Two ball bearings on a small gear shaft in a robot wrist must keep their distance while an end screw clamps them. This part stands between their inner rings.

- Shaft: steel, 10 mm across at both bearings, thinner between them.
- Facing ends of the inner rings: 21.0 mm apart.
- Inner rings: 12.9 and 13.8 mm outside, with 0.3 mm chamfers at the bore. Nothing may touch the outer rings or their seals.
- Clamping force: about 2 kN, which must not fade as the unit warms.
- It turns with the shaft at up to 6,000 rpm, in grease.
- Low weight is wanted.
- Required: 3,000 a year.

A plain sleeve does the job, so what remains to choose is the material and the wall. It is turned from 7075-T6 and weighs about 3 g, against 8 g in steel.

The outside is 12.8 mm, just under the smaller inner ring's 12.9 mm, so it uses nearly all of that face and stays clear of the outer rings. The bore is 10.05 mm, which slides over the shaft's 10 mm ends and still centres the sleeve. The ends have 0.1 mm chamfers outside.

Past the bearing's own chamfer, about 36 mm² of face is left. The 2 kN clamp gives 2,000/36 = 55 MPa there, far below what this alloy bears.

Aluminium grows more than the steel shaft, so warming tightens the stack: by about 0.013 mm over 21 mm for 50 °C. The length of 21.0 mm sets the bearings' distance, so the two end faces must be parallel.

CAD program (CadQuery, mm):

```python
"""Carrier spacer. Its axis is z, counted from the wrist's centre, so its ends lie at z = 24.5 and 45.5."""

import cadquery as cq

BEVEL_BEARING = 19.5
CARRIER_BEARING = 45.5
B6900_R = 5
B6800_WIDTH = 5
COLLAR_R = 6.4


def spacer(second_bearing):
    """A sleeve between the inner rings."""
    start, bore = BEVEL_BEARING + B6800_WIDTH, B6900_R + 0.025
    return (
        cq.Workplane("XY", origin=(0, 0, start))
        .circle(COLLAR_R)
        .extrude(second_bearing - start)
        .faces("<Z or >Z")
        .edges()
        .chamfer(0.1)
        .faces(">Z")
        .workplane()
        .hole(2 * bore)
    )


result = spacer(CARRIER_BEARING)
```
